An optical encoder's read head must be held beside its ring, right behind a friction brake whose dust must not reach it. Lengths run back from the carrier face that this part stands on; that carrier offers a 94 mm pilot 3.5 mm high, inside a circle of screw heads that leaves 120 mm free.

The brake, 90 mm across, reaches to 25.5 mm and has a 2 mm lead at its top, 11 mm back. The encoder's hub turns in the middle with a 32 mm neck, and its 73 mm flange starts at 33.25 mm. The ring's middle plane lies at 43.25 mm. The head is 16.5 mm wide and is held by two M3, 51.3 mm to the right of the axis as seen from the front and 18 mm apart; its gap to the ring is 0.8 mm. A leak probe hangs on two M3 12 mm apart, 53 mm below the axis; the motor leads' socket on two more, 43 mm above it, at 1 and 13 mm to the right. Leads and socket need everything above 49.5 mm. The housing's bore is 136 mm. Yearly need: 200.

The head needs a stiff seat and the brake a lid, so one bell does both. It is turned from 6061, with foot, pilot and neck hole in one chucking, then drilled and given its flat.

At 35 mm long, its rear face puts the middle of the 16.5 mm head on the ring's middle plane. The inside is 94 mm across and 26.5 mm deep, which clears the brake by 1 mm at the end, so a hot brake doesn't push on the encoder. The neck hole is 32.6 mm: a gap of 0.3 mm all round holds the dust back without touching.

The wall is 12 mm thick, enough to sink four M4 heads on a 106 mm circle. Two 5 mm dowels bring the head back to its gap after service. The one beside the head has a round hole, the other a slot that points at it, so their spacing needn't be exact. The round hole is reamed to 5.02 mm, the slot's width: at 5.00 mm it would be 0.004 to 0.012 mm too small for an m6 dowel, and the bell would jam on it. A flat 49.5 mm above the axis makes room for the leads, and a 3 mm slot lets the brake's lead out. That slot stays open for 9 mm beyond the pilot, and dust would get out beside the lead, so it is filled round the lead with neutral-cure silicone once the bell is screwed down. The silicone is cut out before the bell comes off for service, and renewed afterwards.

The model, in build123d:

```python
"""Read head bracket."""

from math import cos, radians, sin
from build123d import *

FRONT = (0, -1, 0)
REAR = (0, 1, 0)
UNDER = (Align.CENTER, Align.CENTER, Align.MAX)
LEAD_IN = 0.5
PITCH = {2.5: 0.45, 3: 0.5, 4: 0.7, 5: 0.8, 6: 1, 8: 1.25}  # ISO 261 coarse
TAP_DRILL = {2.5: 2.05, 3: 2.5, 4: 3.3, 5: 4.2, 6: 5, 8: 6.8}
CLEAR = {2.5: 2.9, 3: 3.4, 4: 4.5, 5: 5.5}  # ISO 273 medium
COUNTERBORE = {3: 6, 4: 8, 5: 9}
THREAD = {2.5: 6, 3: 8, 4: 9, 5: 10, 6: 12, 8: 19}  # usual depth of a blind thread
RUN_OUT = 3  # pitches drilled past a blind thread


def circle_of(count, pcd, y, first=0):
    """Evenly spaced points round the axis."""
    angles = [radians(first + 360 * k / count) for k in range(count)]
    return [(pcd / 2 * cos(a), y, pcd / 2 * sin(a)) for a in angles]


def stepped(start, *steps, bore=False, edge=LEAD_IN):
    """The (radius, y) outline of diameters that each end at a y, with a lead-in on every proud corner."""
    way, points = (1 if bore else -1), []
    for k, (d, end) in enumerate(steps):
        r = d / 2
        before, after = (steps[j][0] / 2 if 0 <= j < len(steps) else r + way * 2 for j in (k - 1, k + 1))
        first, last = (min(edge, max(way * (other - r), 0)) * bool(d) for other in (before, after))
        points += [(r + way * first, start), (r, start + first), (r, end - last), (r + way * last, end)]
        start = end
    return list(dict.fromkeys(points))


COVER_T = 40
STATOR_L = 76
TAIL_W = 12
WAVE_H = 1
TAIL_FLOAT = 0.5
DOWEL_D = 5
DOWEL_DEPTH = 7
DOWEL_PLAY, SLOT_TRAVEL = 0.02, 1  # hole and slot are so much wider than a dowel's nominal size, and the slot so much longer than wide
HALF_STEP = 22.5  # degrees; keeps the second dowel from lying opposite the first
SHOULDER_L = 16
STATOR_Y = COVER_T + SHOULDER_L
CARRIER_BOSS = 6
CARRIER_RIM = 8
CARRIER_HUB_D = 94
CARRIER_LIP = 2
CARRIER_Y = STATOR_Y + STATOR_L - CARRIER_BOSS
TAIL_Y = CARRIER_Y + CARRIER_LIP + WAVE_H
BRAKE_Y = TAIL_Y + TAIL_W + TAIL_FLOAT
BRAKE_L = 24
LEAD_WAY_Z = 49.5
SCALE_D = 75
HEAD_GAP = 0.8
HEAD_H = 17
HEAD_PITCH = 18
HEAD_HOLES_X = 4.5
HEAD_THREAD = 10
HEAD_X = SCALE_D / 2 + HEAD_GAP + HEAD_H / 2
BRACKET_D, BRACKET_L, BRACKET_PCD, BRACKET_SINK, BRACKET_RECESS, LABYRINTH = 118, 35, 106, 7, 2.5, 0.3
BRACKET_Y = CARRIER_Y + CARRIER_BOSS + CARRIER_RIM
BRACKET_ROOM = BRAKE_Y + BRAKE_L + 1 - BRACKET_Y
BRACKET_ANGLES = (0, 180 - HALF_STEP)
BRACKET_DOWELS = [(x, z) for angle in BRACKET_ANGLES for x, _, z in circle_of(1, BRACKET_PCD, 0, angle)]
BRACKET_SLOT_ANGLE = sum(BRACKET_ANGLES) / 2 - 90  # the dowel at the read head has a round hole, the other a slot that points at it
LEAD_SLOT_W, LEAD_SLOT_Y = 3, 11  # for the brake's lead; filled round it with silicone once the bell is screwed down
HEAD_TAPS = [(HEAD_X + HEAD_HOLES_X, BRACKET_L, s * HEAD_PITCH / 2) for s in (1, -1)]
HUB_NECK_D = 32
HUB_D = 73
BRACKET_OUTSIDE = stepped(0, (BRACKET_D, BRACKET_L))
BRACKET_INSIDE = stepped(0, (CARRIER_HUB_D, BRACKET_ROOM), (HUB_NECK_D + 2 * LABYRINTH, BRACKET_L - BRACKET_RECESS), (HUB_D + 1, BRACKET_L), bore=True)
PROBE_R = 53
PROBE_PITCH = 12
PROBE_TAPS = [(s * PROBE_PITCH / 2, BRACKET_L, -PROBE_R) for s in (1, -1)]
DOCK_X = 7
DOCK_PITCH = 12
DOCK_DROP = 6.5
DOCK_TAPS = [(DOCK_X + s * DOCK_PITCH / 2, BRACKET_L, LEAD_WAY_Z - DOCK_DROP) for s in (1, -1)]


def at(points, way):
    """Places on a face that looks that way."""
    return Locations(*[Plane(p, z_dir=way).location for p in points])


def across(y):
    """The plane square to the axis at y, looking to the front; its x and y are the piece's x and z."""
    return Plane.XZ.offset(-y)


def section(outside, inside=None):
    """Half the section of a round piece."""
    inside = inside or [(0, outside[0][1]), (0, outside[-1][1])]
    with BuildSketch(mode=Mode.PRIVATE) as half:
        Polygon(*outside, *reversed(inside), align=None)
    return half.sketch


def sunk(d, depth):
    Cylinder(d / 2, depth, align=UNDER, mode=Mode.SUBTRACT)


def tapped(size, depth=None):
    """A blind thread with its drilled run-out."""
    depth = depth or THREAD[size]
    sunk(size, depth)
    sunk(TAP_DRILL[size], depth + RUN_OUT * PITCH[size])


def counterbored(size, sink, length):
    sunk(COUNTERBORE[size], sink)
    sunk(CLEAR[size], length)


def dowel_slot(place, y, d, angle):
    """Holds a dowel across the angle's line, and leaves it free along it."""
    with BuildSketch(across(y), mode=Mode.PRIVATE) as slot:
        with Locations(place):
            SlotCenterToCenter(SLOT_TRAVEL, d + DOWEL_PLAY, rotation=angle)
    return slot.sketch


with BuildPart() as bracket:
    revolve(section(BRACKET_OUTSIDE, BRACKET_INSIDE), Axis.Y)
    split(bisect_by=Plane.XY.offset(LEAD_WAY_Z), keep=Keep.BOTTOM)
    with BuildSketch(Plane.XY.offset(LEAD_WAY_Z)):
        SlotCenterToCenter(2 * LEAD_SLOT_Y, LEAD_SLOT_W, rotation=90)
    extrude(amount=-LEAD_WAY_Z, mode=Mode.SUBTRACT)
    with at(circle_of(4, BRACKET_PCD, BRACKET_L, 45), REAR):
        counterbored(4, BRACKET_SINK, BRACKET_L)
    with at([(x, 0, z) for x, z in BRACKET_DOWELS[:1]], FRONT):
        sunk(DOWEL_D + DOWEL_PLAY, DOWEL_DEPTH)
    extrude(dowel_slot(BRACKET_DOWELS[1], 0, DOWEL_D, BRACKET_SLOT_ANGLE), amount=-DOWEL_DEPTH, mode=Mode.SUBTRACT)
    with at(HEAD_TAPS + PROBE_TAPS, REAR):
        tapped(3, HEAD_THREAD)
    with at(DOCK_TAPS, REAR):
        sunk(3, BRACKET_L - BRACKET_ROOM)

result = bracket.part
```
